- Drives the roll axis of a robot's forearm from a 400 W servo motor.
- Datum: the shoulder of the motor shaft. The shaft is 14 mm in diameter and runs 26 mm on from there, with a 5 mm key and an M5 thread in its end.
- Mating gear: module 1, 68 teeth, 20° pressure angle, axis 53 mm away, teeth from 19 to 31 mm.
- The motor is withdrawn with the pinion on it, through a 50 mm bore.
- Torque 1.27 N m, 3.8 N m at peak, in both directions, at up to 3,000 rpm.
- Runs in grease. 300 a year.

Centre distance and mating gear settle the teeth: 2 x 53 - 68 = 38. The tip diameter is 40 mm, so the pinion passes the 50 mm bore with the motor.

At peak the tooth force is 3.8 / 0.019 = 200 N, about 17 N per mm of face. That is light, but the drive reverses all day, so the teeth are hobbed in 16MnCr5 and case hardened, and the bore is ground afterwards.

The toothed part runs from 18 to 32 mm, 1 mm past the mating gear at each end, which absorbs stacking errors. Behind it a 26 mm sleeve reaches back to the shaft's shoulder. The bore's seat ends at 27 mm, 1 mm beyond the shaft, so the end screw and washer pull the pinion onto the shoulder and don't bottom on the shaft. A 22 mm recess takes the washer.

The part in CadQuery (millimetres):

```python
"""J4 pinion."""

import math
import cadquery as cq


def polar(r, angle, centre=(0, 0)):
    return centre[0] + r * math.cos(math.radians(angle)), centre[1] + r * math.sin(math.radians(angle))


# wrist motor
PILOT_H = 3
SHAFT, SHAFT_L = 14, 30
KEY = 5
SHAFT_SHOULDER = 1  # the shaft's shoulder stands this far beyond the pilot
J4_PINION_SLEEVE = 26
BACKLASH = 0.05
J4_MODULE = 1
J4_PINION = 38
START, END = 18, 32
WASHER = 18
LEAD = 0.5  # lead-in chamfer of the bore


def teeth(on, module, count):
    r = module * count / 2
    base, root, tip = r * math.cos(math.radians(20)), r - 1.25 * module, r + module
    involute = lambda at: math.tan(a := math.acos(min(base / at, 1))) - a
    half = lambda at: math.degrees((math.pi / 2 - BACKLASH) * module / (2 * r) + involute(r) - involute(at))
    radii = [root + (tip - root) * k / 4 for k in range(5)]
    outline = on.moveTo(*polar(root, -half(root)))
    for k in range(count):
        mid = 360 * k / count
        up, down = [polar(at, mid - half(at)) for at in radii], [polar(at, mid + half(at)) for at in radii[::-1]]
        outline = (
            outline.spline(up[1:], includeCurrent=True)
            .threePointArc(polar(tip, mid), down[0])
            .spline(down[1:], includeCurrent=True)
            .threePointArc(polar(root, mid + 180 / count), polar(root, mid + 360 / count - half(root)))
        )
    return outline.close()


def keyway_to():
    """From the axis to the floor of a hub's keyway, DIN 6885."""
    return SHAFT / 2 + KEY / 2 - 0.2


def hub_length():
    """A pinion's bore ends just beyond the shaft, so that the end screw draws it onto the shoulder."""
    return SHAFT_L - PILOT_H - SHAFT_SHOULDER + 1


toothed = teeth(cq.Workplane("XY", origin=(0, 0, START)), J4_MODULE, J4_PINION).extrude(END - START)
keyway = cq.Workplane("XY").box(keyway_to(), KEY, END, centered=(False, True, False))

result = (
    cq.Workplane("XY")
    .circle(J4_PINION_SLEEVE / 2)
    .extrude(START)
    .union(toothed)
    .faces(">Z")
    .workplane(origin=(0, 0, 0))
    .cboreHole(SHAFT, WASHER + 4, END - hub_length())
    .faces("<Z")
    .edges(cq.selectors.RadiusNthSelector(0))
    .chamfer(LEAD)
    .cut(keyway)
)
```
